- Outer half of a toy dinosaur's left front leg. It gives the leg its rounded outside and carries the foot's load to the body.
- Datum: the seam with the inner half, at floor level. u runs along the seam toward the inner front, z up, w outward in the closing direction, 73 degrees from u. The seam leans inward 0.09 mm for each mm of height, and w counts from the seam at the height in question.
- The inner half brings 2.6 x 8 screws at (u 4, z 87) and (4, 57.5), each in the middle of a 5.45 mm recess with its floor 1.8 mm behind the seam, and has a 3.05 mm locating hole at (-12, 32).
- The body's stub ends at u -5.6, z 71, w 5.4. It is 11.3 mm high and 14.1 mm wide just behind its tapered tip and arrives at 50 degrees to w in plan, heading outward and toward -u.
- A separate toe piece covers the low outside from u -22 to 17, up to z 21.
- The sole leaves a 15.4 x 10 mm opening for a roller, centred on the seam at u -6.3, its long side 33 degrees from the seam.
- Worst foot load: 55 N upward, nearly all of it on the stub's tip.
- Indoor use by children; 100,000 a year.

The stub's tip decides the inside. A thin shell alone would give it nothing to bear on, so two upright ribs, 1 mm thick and 3.2 mm apart, are notched 11.4 mm high for the tip. Cross ribs tie them above and below it.

At 100,000 a year the leg half is injection moulded. ABS suits it: tough, good-looking as moulded, and it holds tapping screws. The wall is 1.8 mm, and the skin leans in 2 degrees from the seam, so the half leaves its mould along w.

Two 5.2 mm bosses stand at the screw positions and reach 1.8 mm past the seam into the inner half. A 2.9 mm peg reaches 3 mm past it at the locating hole. Together they keep the seam from shifting when the foot is loaded. The toe opening is cut along a cone, so that its edge meets the curved wall nearly square, with 0.1 mm left for the joint.

CAD program (CadQuery, mm):

```python
"""Front leg outer left. The origin is the datum, with z up, y along w and x square to both: x = 0.956 u, y = w + 0.292 u - 0.09 z.
Foot, hub and roller are given on the whole toy instead: x forward, y to its left from its middle, z up."""

import math
import cadquery as cq

LEG_WALL = 1.8
DRAFT = 0.5
LEAN = 0.035  # the skins lean in from their partings by 2 degrees
SEAM = 0.1  # between pieces that lie edge to edge
SPIGOT = 1.2
SCREW_PILOT, SCREW_BOSS = 2.1, 5.2
FLANK = 38  # half width over the flats that the legs lie against

# u, z, half length, half height, half width outward, tilt, taper, fullness, fillet
OVOIDS = (
    (1.5, 75, 16.5, 24, 14.5, 9, 0, 2.1, 1),
    (-10, 46, 14, 32, 9, 15, 0.15, 2.2, 25),
    (-5.3, 3, 21.3, 24, 27, -14, -0.1, 2.3, 23),
    (-11, 16, 10, 31, 13, 4, 0.15, 2.4, 14),
)
SPINE = (
    (-7, 17, 90, -86), (-7, 17, 90, -50), (-7, 16, 90, -31), (-7, 15, 90, -18), (-8, 18, 90, -4), (-11, 30, 90, 0),
    (-9, 46, 90, 0), (-3, 62, 90, 0), (0, 77, 90, 4), (2, 83, 90, 35), (2, 84, 90, 86),
)
FOOT = (47.5, 53.6)  # x, y of the seam plane's origin on the floor
PULL = 40  # the way its moulds open, in plan
SLANT = 0.09  # the seam plane leans in by so much for each millimetre of height
CRANK = (42, 71)
ROLLER = (42, 56.9)
SCREWS = ((4, 87), (4, 57.5))
PEG = (-12, 32)
TOES = ((-22.5, 7), (-12.6, 11.5), (2, 16.7), (11, 17.4), (17, 15))  # the cusps between them, and the top of each
TOE_TOPS = (15.5, 19.3, 20.8, 18.8)

SEAM_WAY = -33
LEG_FLAT, LEG_STEP, LEG_RIB = FLANK + 0.8, 0.6, 1  # the inner half's screw wells start LEG_STEP behind the seam plane
STUB = (14.4, 11.6)
STUB_TIP = 56
STUB_PLAY = 0.05
TIP_RIBS = (-1.2, 3)
TOE_APEX = (-80, -26)  # y, z of the cone that parts the toes from the foot
SOLE_Z, SOLE_R = 1.9, 135
ROLLER_WELL = (15.2, 9.8)
WELL_TOP = 8


def sin(degrees):
    return math.sin(math.radians(degrees))


def cos(degrees):
    return math.cos(math.radians(degrees))


def tan(degrees):
    return math.tan(math.radians(degrees))


def pairwise(row):
    """Each item with the next."""
    return list(zip(row, row[1:]))


def between(t, table):
    """The value at t in a table of (t, value)."""
    i = min(max(sum(row[0] <= t for row in table), 1), len(table) - 1)
    (a, u), (b, v) = table[i - 1], table[i]
    return u + (v - u) * min(max((t - a) / (b - a), 0), 1)


def grown(points, by):
    """The corners of a polygon whose sides are moved out."""
    sides = [(b[0] - a[0], b[1] - a[1]) for a, b in pairwise((points[-1], *points, points[0]))]
    turn = math.copysign(1, sum(a[0] * b[1] - a[1] * b[0] for a, b in pairwise((*points, points[0]))))
    out = [cq.Vector(v, -u, 0).normalized() * turn for u, v in sides]
    return [
        (cq.Vector(p[0], p[1], 0) + (a + b) * (by / (1 + a.dot(b)))).toTuple()[:2]
        for p, (a, b) in zip(points, pairwise(out))
    ]


def slab(at, w, h, a, b):
    """A rectangle drawn at depth a and run to depth b, widening by the draft."""
    grow = 2 * abs(b - a) * tan(DRAFT)
    far = cq.Plane(origin=(at[0], b, at[1]), xDir=(1, 0, 0), normal=(0, math.copysign(1, a - b), 0))
    return cq.Workplane(far).rect(w + grow, h + grow).extrude(abs(b - a), taper=DRAFT)


def flowing(points, depth, grow=0):
    """A smooth outline through the points. One that stands twice is a corner."""
    once = list(dict.fromkeys(points))
    corners = [i for i, p in enumerate(once) if points.count(p) > 1]
    ring = [cq.Vector(x, depth, z) for x, z in grown(once, grow)]
    runs = [(ring * 2)[i : j + 1] for i, j in pairwise((*corners, corners[0] + len(ring)))]
    return cq.Wire.assembleEdges(
        [cq.Edge.makeSpline(run) if len(run) > 2 else cq.Edge.makeLine(*run) for run in runs]
    )


def post(at, d, a, b, draft=DRAFT):
    """A boss or hole of diameter d at depth a, widening by the draft toward depth b."""
    return cq.Solid.makeCone(
        d / 2, d / 2 + (b - a) * tan(draft), b - a, cq.Vector(at[0], a, at[1]), cq.Vector(0, 1, 0)
    )


def blend(a, b, radius):
    """The union of two forms, with a fillet."""
    near = max(radius - abs(a - b), 0) / radius
    return min(a, b) - near**3 * radius / 6


def ovoids(rows, x, y, z):
    d = 1000
    for cx, cz, long, high, wide, tilt, taper, n, radius in rows:
        u, h = (x - cx) * cos(tilt) - (z - cz) * sin(tilt), (x - cx) * sin(tilt) + (z - cz) * cos(tilt)
        swell = math.exp(-taper * math.tanh(h / high))
        axes = long * swell, wide * swell, high
        parts = [abs(v) / a + 1e-9 for v, a in zip((u, y, h), axes)]
        k = sum(p**n for p in parts) ** (1 / n)
        d = blend(d, (k - 1) / math.hypot(*((p / k) ** (n - 1) / a for p, a in zip(parts, axes))), radius)
    return d + LEAN * y


def leg_form(u, w, z):
    return -blend(-ovoids(OVOIDS, u, w, z), z - SOLE_Z - ((u + 3) ** 2 + w * w) / (2 * SOLE_R), 7)


def reach(start, way, under=0):
    """Where a ray from inside comes to that depth under the skin."""
    def point(t):
        return [s + w * t for s, w in zip(start, way)]

    t, last, before = 0, -1, -1
    while (now := leg_form(*point(t)) + under) < 0:
        last, before, t = t, now, t + max(-0.8 * now, 1)
    for _ in range(4):
        if abs(now - before) > 1e-9:
            last, before, t = t, now, t - now * (t - last) / (now - before)
            now = leg_form(*point(t)) + under
    return cq.Vector(*point(t))


def normal(p):
    x, y, z = p.toTuple()
    here, d = leg_form(x, y, z), 0.01
    return cq.Vector(
        leg_form(x + d, y, z) - here, leg_form(x, y + d, z) - here, leg_form(x, y, z + d) - here
    ).normalized()


def sections(across, times):
    """Rows of evenly spaced points on the skin's outer half. They start 4 inside the seam, so that this cuts the skin cleanly."""
    spine = SPINE
    for _ in range(times):
        spine = (spine[0], *(tuple(p + (q - p) * f for p, q in zip(a, b)) for a, b in pairwise(spine) for f in (0.25, 0.75)), spine[-1])
    rows = []
    for x, z, heading, cone in spine:
        def hit(turn):
            along, up = sin(cone), cos(cone) * cos(turn)
            return reach((x, -4, z), (along * cos(heading) - up * sin(heading), cos(cone) * sin(turn), along * sin(heading) + up * cos(heading)))

        turns = range(0, 181, 6)
        run = [0]
        for a, b in pairwise([hit(turn) for turn in turns]):
            run.append(run[-1] + (b - a).Length)
        rows.append([hit(between(run[-1] * k / (across - 1), list(zip(run, turns)))) for k in range(across)])
    return rows


SECTIONS = sections(21, 2)


def depth_at(at, under):
    return reach((at[0], 0, at[1]), (0, 1, 0), under).y


def on_seam(u, z, w=0):
    """A point of the seam plane, or w outside it."""
    turn = PULL - SEAM_WAY
    return cq.Vector(u * sin(turn), w + u * cos(turn) - SLANT * z, z)


def leg_skin(under):
    """The skin as one face, or the face that lies so far under it."""
    rows = [[p - normal(p) * under for p in row] for row in SECTIONS]
    return cq.Face.makeSplineApprox([[on_seam(p.x, p.z, p.y) for p in row] for row in rows], tol=0, minDeg=3)


def leg_body(under=0):
    """The solid inside the skin that lies outside the seam plane."""
    seam = cq.Plane(origin=(0, -0.5 if under else 0, 0), normal=(-1 / tan(PULL - SEAM_WAY), 1, SLANT))
    room = cq.Workplane(seam).rect(400, 400).extrude(100).val()
    return cq.Workplane(obj=min(room.split(leg_skin(under)).Solids(), key=lambda solid: solid.Volume()))


def toe_zone(grow=0):
    """A cone through the toes' outline, so that it cuts the foot's wall nearly square."""
    (first, _), (last, z) = TOES[0], TOES[-1]
    apex = cq.Vector((first + last) / 2, *TOE_APEX)
    edge = [(first + 2, -8)] * 2 + [TOES[0]]
    for ((a, low), (b, high)), top in zip(pairwise(TOES), TOE_TOPS):
        edge += [(a + (b - a) * f, base + (top - base) * h) for f, base, h in ((0.18, low, 0.68), (0.5, low, 1), (0.82, high, 0.68))] + [(b, high)] * 2
    edge += [(last + 8, z)] * 2 + [(last + 8, -8)] * 2
    rays = [on_seam(u, z, depth_at((u, z), 0) if leg_form(u, 0, z) < 0 else 8 * (u < 0)) - apex for u, z in edge]
    outlines = [
        flowing([(apex + ray * ((y - apex.y) / ray.y)).toTuple()[::2] for ray in rays], y, grow) for y in (-8, 30)
    ]
    return cq.Solid.makeLoft(outlines, True)


# from the whole toy to the leg
TO_LEG = cq.Location((0, 0, 0), (0, 0, 1), 90 - PULL) * cq.Location((-FOOT[0], -FOOT[1], 0))


def roller_hole():
    return (
        cq.Workplane("XY", origin=(*ROLLER, 1))
        .box(ROLLER_WELL[0] + 2 * SEAM, ROLLER_WELL[1] + 2 * SEAM, WELL_TOP - 1, centered=(True, True, False))
        .val()
        .moved(TO_LEG)
    )


def tip_ribs():
    """Two upright ribs, notched for the tip of the body's stub and tied above and below it"""
    x, y, z = (TO_LEG * cq.Location((CRANK[0], STUB_TIP, CRANK[1]))).toTuple()[0]
    half = STUB[1] / 2 - (STUB_TIP - LEG_FLAT) * tan(DRAFT) + STUB_PLAY
    upright = [((x + u, z), LEG_RIB, 44) for u in TIP_RIBS]
    ties = [
        ((x + sum(TIP_RIBS) / 2, z + side * (half + 0.1 + LEG_RIB / 2)), TIP_RIBS[1] - TIP_RIBS[0], LEG_RIB)
        for side in (1, -1)
    ]
    notch = slab((x, z), 20, 2 * half, y + 5.5, -30)
    return [slab(*rib, y - 6, 30).cut(notch) for rib in (*upright, *ties)]


cavity = leg_body(LEG_WALL)
for rib in tip_ribs():
    cavity = cavity.cut(rib)
result = leg_body().cut(cavity)

# Its bosses and pegs reach past the seam plane
bosses = [on_seam(*screw) for screw in SCREWS]
peg = on_seam(*PEG)
posts = [((p.x, p.z), SCREW_BOSS, p.y - LEG_STEP - SPIGOT) for p in bosses] + [((peg.x, peg.z), 2.9, peg.y - 3)]
mid_wall = leg_skin(LEG_WALL / 2)
for at, d, y in posts:
    ends = post(at, d, y, y + 45).split(mid_wall).Solids()
    result = result.union(cq.Workplane(obj=min(ends, key=lambda end: end.Center().y)))

# Cored down to the wall, or as deep as a core pin can go
for p, screw in zip(bosses, SCREWS):
    y = p.y - LEG_STEP
    depth = min(depth_at(screw, LEG_WALL + 0.6), 9 * SCREW_PILOT)
    result = result.cut(cq.Workplane(obj=post((p.x, p.z), SCREW_PILOT + 0.05, y - SPIGOT - 0.5, y + depth, -DRAFT)))

result = result.cut(cq.Workplane(obj=roller_hole())).cut(cq.Workplane(obj=toe_zone(SEAM)))
```
